At the nose and at the tail of a spraying drone, a beam closes the centre frame between two corner brackets, whose tongues enter it by 55 mm and whose shoulders stand 320 mm apart. Each tongue is glued in and held by two M5 screws through the beam's inner face, on its axis, 115 and 148 mm from its middle. Rotors 775 mm to either side of its middle lift with 345 N each, and uneven rotors twist it with up to 115 N m. Measured from the middle, it holds an equipment tray from below at ±68 and ±96 mm, tray stays on top at ±64 mm, a battery socket on top at ±38 mm and a pump plate on its inner face at ±75 mm, 7 mm above and below the axis, all with M3 screws. Power leads 6 mm thick, signal leads and four 8 mm hoses must pass from the bay outside and from below into its hollow and on to the arms. The hoses rise from a flow meter under the front beam, 14 and 33 mm to either side of the middle. The meter's lead comes up at the middle and those of two pumps at ±48 mm, all up to 4 mm thick, and these three go on into the bay. 1,000 are needed a year, the same for both ends.

Leads have to enter the beam, yet it must stay a closed box: one long opening in a wall would make it many times softer in twist. I use 50 x 25 x 3 mm box section in 6061-T6, sawn to 320 mm, and mill three separate 28 mm round windows in the outer wall, 50 mm apart, which leaves 22 mm of wall between them. They sit on the beam's axis, where bending stress is lowest.

The floor has four 11 mm holes for the hoses and three 6 mm ones for leads, all sized for grommets. The weakest section in bending is at the hose holes 14 mm from the middle: at most 345 N x 0.76 m = 262 N m on 3.9 cm³ gives 67 MPa. Twist adds about 19 MPa of shear, and the edges of the holes see more. The M3 threads are cut straight into the 3 mm wall. Both ends get every hole, so there is only one beam to stock.

The part in FreeCAD (millimetres):

```python
"""Cross beam."""

import FreeCAD as App
import Part
from FreeCAD import Vector

BEAM_H, BEAM_W = 50, 25
BEAM_WALL = 3
CROSS_END = 160
CROSS_SCREWS = (115, 148)
WINDOW_YS, WINDOW_GROMMET = (-50, 0, 50), (28, 25, 33, 1.5)  # cable windows in a cross beam's outer wall, small and round so that the box bears twist
HOSE_YS, FLOOR_LEADS = (14, 33), (-48, 0, 48)  # grommets in a cross beam's floor, for the hoses and for the leads of pumps and meter
BEAM_GROMMET = (11, 8, 14, 1.5)  # hole, bore, and the flanges' diameter and thickness
TRAY_SCREWS, PLATE_SCREWS, SOCKET_SCREW_Y = (68, 96), (75, 7), 38
LEAD_GROMMET = (6, 4, 9, 1.5)
STAY_Y = 64


def both(x, y):
    """The four places mirrored about both axes."""
    return [(i * x, j * y) for i in (1, -1) for j in (1, -1)]


def facing(at, way):
    """A place whose z axis points along way."""
    return Vector(*at), Vector(*way)


def bore(d, depth, place):
    """A hole that goes down the z axis of its place."""
    at, way = place
    return Part.makeCylinder(d / 2, depth, at, way * -1)


def under_beam(*ys):
    return [facing((0, y, -BEAM_H / 2), (0, 0, -1)) for y in ys]


def on_beam(*ys):
    return [facing((0, y, BEAM_H / 2), (0, 0, 1)) for y in ys]


def hose_holes():
    return under_beam(*[s * y for y in HOSE_YS for s in (1, -1)])


def cross_beam_holes():
    """Place, diameter, and whether it is tapped. The outer wall faces +x."""
    return ([(facing((-BEAM_W / 2, s * y, 0), (-1, 0, 0)), 5.5, False) for y in CROSS_SCREWS for s in (1, -1)]
            + [(facing((-BEAM_W / 2, y, z), (-1, 0, 0)), 3, True) for y, z in both(*PLATE_SCREWS)]
            + [(at, 3, True) for y in TRAY_SCREWS for at in under_beam(y, -y)] + [(at, 3, True) for at in on_beam(STAY_Y, -STAY_Y)]
            + [(at, BEAM_GROMMET[0], False) for at in hose_holes()] + [(at, LEAD_GROMMET[0], False) for at in under_beam(*FLOOR_LEADS)]
            + [(at, 3, True) for at in on_beam(SOCKET_SCREW_Y, -SOCKET_SCREW_Y)])


beam = Part.makeBox(BEAM_W, 2 * CROSS_END, BEAM_H, Vector(-BEAM_W / 2, -CROSS_END, -BEAM_H / 2))
beam = beam.makeFillet(1, [e for e in beam.Edges if e.BoundBox.YLength > CROSS_END])
beam = beam.cut(Part.makeBox(BEAM_W - 2 * BEAM_WALL, 2 * CROSS_END, BEAM_H - 2 * BEAM_WALL,
                             Vector(-BEAM_W / 2 + BEAM_WALL, -CROSS_END, -BEAM_H / 2 + BEAM_WALL)))
for y in WINDOW_YS:
    beam = beam.cut(bore(WINDOW_GROMMET[0], BEAM_WALL, facing((BEAM_W / 2, y, 0), (1, 0, 0))))
for at, d, _ in cross_beam_holes():
    beam = beam.cut(bore(d, BEAM_WALL, at))

result = beam
Part.show(result)
```
